On the road, a drone's folded front arm must lie still beside the frame. This bracket holds it.

- It bolts to the flat side of a 20 mm thick aluminium beam with two M4 screws, 48 mm apart, with nuts on the bracket's side.
- Datum: the beam's face, midway between the screws. The arm is a carbon tube of 50 mm diameter. At the bracket its axis lies 85.2 mm out from the face and 63 mm to one side, measured along the line of the screws. It leans 7 degrees from the face and runs nearly square to that line.
- The arm swings in from outside, toward the beam, and is pushed home and pulled out by hand.
- Two bought rubber cords, 8 mm thick and 20 mm long, may be used for grip.
- The arm weighs 6.5 kg with its centre 600 mm from its hinge; the bracket sits 257 mm from the hinge. A 2 g jolt toward the beam puts about 300 N on it; up and down, the hinge carries the arm.
- Outdoors, wet, 0 to 40 °C.
- 60,000 a year.

A jaw that stands 84 mm off its foot wants a deep, light section, and 60,000 a year pay for a mould, so I use glass-filled nylon. The bracket is 22 mm wide. Pockets from both faces leave a 3.2 mm web between flanges, and everything opens along the jaw's axis. Only the two 4.5 mm screw holes run across, and they are drilled.

The jaw is 1 mm wider than the tube, and its lips flare to 59 mm to catch the arm. The rubber cords are bonded into half-round grooves in the lips. They leave 47.6 mm between them, so the 50 mm tube squeezes past each by 1.2 mm and then stays in.

A 300 N jolt toward the beam lands on the back of the jaw, 12.5 mm beside the body. The wall there is 4.3 mm thick and, over its full width, sees 300 × 12.5 / 68 = 55 MPa; as the tube leans, one edge sees more. Only the cords resist an outward jolt; that is to be tested.

The model, in build123d:

```python
"""Front arm cradle."""

import math
from collections import namedtuple
from build123d import *

def tan(degrees):
    return math.tan(math.radians(degrees))


COVE = 1.2  # radius in the inside corners of mouldings, half their usual wall
End = namedtuple("End", "y z way lean tilt roll fold cradle jaw foot bar")
FRONT = End(y=-255, z=554, way=-1, lean=5, tilt=9, roll=18, fold=115, cradle=-48.6, jaw=(84.3, 63), foot=-342, bar=288)
TUBE_D = 50
CRADLE_HOLES = 24
BUMPER_D = 8
BUMPER_AT = (10.5, 27.8)
CUT = Mode.SUBTRACT
UP = (0, 0, 1)
Bore = namedtuple("Bore", "place d depth kind pitch lead", defaults=["drill", None, 0])  # kind: drill, ream, tap (through) or blind (tapped); lead: chamfer
PITCH = {3: 0.5, 4: 0.7, 5: 0.8, 6: 1, 8: 1.25, 10: 1.5}


def seat(origin, out=UP, x=None):
    """A place whose z points out of the work."""
    return Location(Plane(origin=origin, x_dir=x, z_dir=out))


def outline(points, r=0):
    """A polygon with rounded corners; a third number on a point is its own radius."""
    with BuildSketch() as sketch:
        Polygon(*[p[:2] for p in points], align=None)
        for p in points:
            if radius := p[2] if len(p) > 2 else r:
                fillet(sketch.vertices().sort_by_distance((*p[:2], 0))[0], radius)
    return sketch.sketch


def pad(sketch, start, stop, draft=0, on=Plane.XY, mode=Mode.ADD):
    """Extrudes a sketch from start to stop along the plane's normal; it narrows by draft on the way."""
    solids = []
    for face in sketch.faces():
        solid = Solid.extrude(Pos(0, 0, start) * face, (0, 0, stop - start))
        if draft:
            sides = [f for f in solid.faces() if abs(f.normal_at().Z) < 0.5]
            solid = solid.draft(sides, Plane((0, 0, start), z_dir=(0, 0, stop - start)), draft)
        solids.append(on * solid)
    return add(solids, mode=mode)


def posts(spots, d, start, stop, draft=0, on=Plane.XY, mode=Mode.ADD):
    """Round bosses or holes of diameter d at start; they narrow by draft toward stop."""
    high, solids = abs(stop - start), []
    for spot in spots:
        base = Plane((*spot, start), z_dir=(0, 0, stop - start))
        solids.append(on * (Solid.make_cone(d / 2, d / 2 - high * tan(draft), high, base) if draft else Solid.make_cylinder(d / 2, high, base)))
    return add(solids, mode=mode)


def drilled(bores):
    """Cuts machined holes. A blind thread has its core hole three pitches deeper."""
    tools = []
    for place, d, depth, kind, _, lead in bores:
        tools.append(place * Solid.make_cylinder(d / 2, depth + 1, Plane((0, 0, -depth))))
        if lead:
            tools.append(place * Solid.make_cone(d / 2 - 0.1, d / 2 + lead + 0.1, lead + 0.2, Plane((0, 0, -lead - 0.1))))
        if kind == "blind":
            tools.append(place * Solid.make_cylinder((d - PITCH[d]) / 2, 3 * PITCH[d] + 1, Plane((0, 0, -depth - 3 * PITCH[d]))))
    add(tools, mode=CUT)


def bumper_spots(end):
    return [(end.jaw[0] + BUMPER_AT[0], end.jaw[1] + side * BUMPER_AT[1]) for side in (1, -1)]


def blank_arm_cradle(end):
    """A ribbed bracket with an open jaw for the folded arm."""
    (x, y), jaw = end.jaw, TUBE_D / 2 + 0.5
    lip = [(6, jaw + 10, 2), (18, jaw + 10, 1.5), (18, jaw + 4, 1.5), (0, jaw, 0)]
    shape = outline([(0, -32, 1), (4.5, -32, 1), (4.5, -17, 2), (20, -14, 8), (x - 8, y - jaw - 4, 4), *((x + u, y - v, r) for u, v, r in lip),
                     (x - jaw, y - jaw, jaw - 0.2), (x - jaw, y + jaw, jaw - 0.2), *((x + u, y + v, r) for u, v, r in reversed(lip)), (x, y + jaw + 4),
                     (x - jaw - 4, y + jaw + 4, jaw + 3.8), (x - jaw - 4, y - 6.5, 20), (x - jaw - 1.3, y - 12.5, 2), (18, 17, 5), (4.5, 17, 2), (4.5, 32, 1), (0, 32, 1)])
    pocket = outline([(2.8, -14.2), (19, -11.2), (x - 10, y - 28), (x - 20, y - 21), (x - 24.6, y - 14.4), (19, 14.2), (2.8, 14.2)], 1.5)
    with BuildPart() as part:
        for up in (1, -1):
            pad(shape, 0, up * 11, 0.6)
            with BuildPart(mode=CUT) as hollow:
                pad(pocket, up * 1.6, up * 12, -1)
                fillet(hollow.faces().sort_by(Axis((0, 0, 0), (0, 0, up)))[0].edges(), COVE)
            posts([(x + 2.4, y - jaw - 4.3)], 3, 0, up * 11, -1, mode=CUT)
            posts(bumper_spots(end), BUMPER_D + 0.04, 0, up * 11, -0.6, mode=CUT)
    return part.part


def bores_arm_cradle():
    return [Bore(seat((0, y, 0), (-1, 0, 0)), 4.5, 5) for y in (CRADLE_HOLES, -CRADLE_HOLES)]


end = FRONT

with BuildPart() as part:
    add(blank_arm_cradle(end))
    drilled(bores_arm_cradle())

result = part.part
```
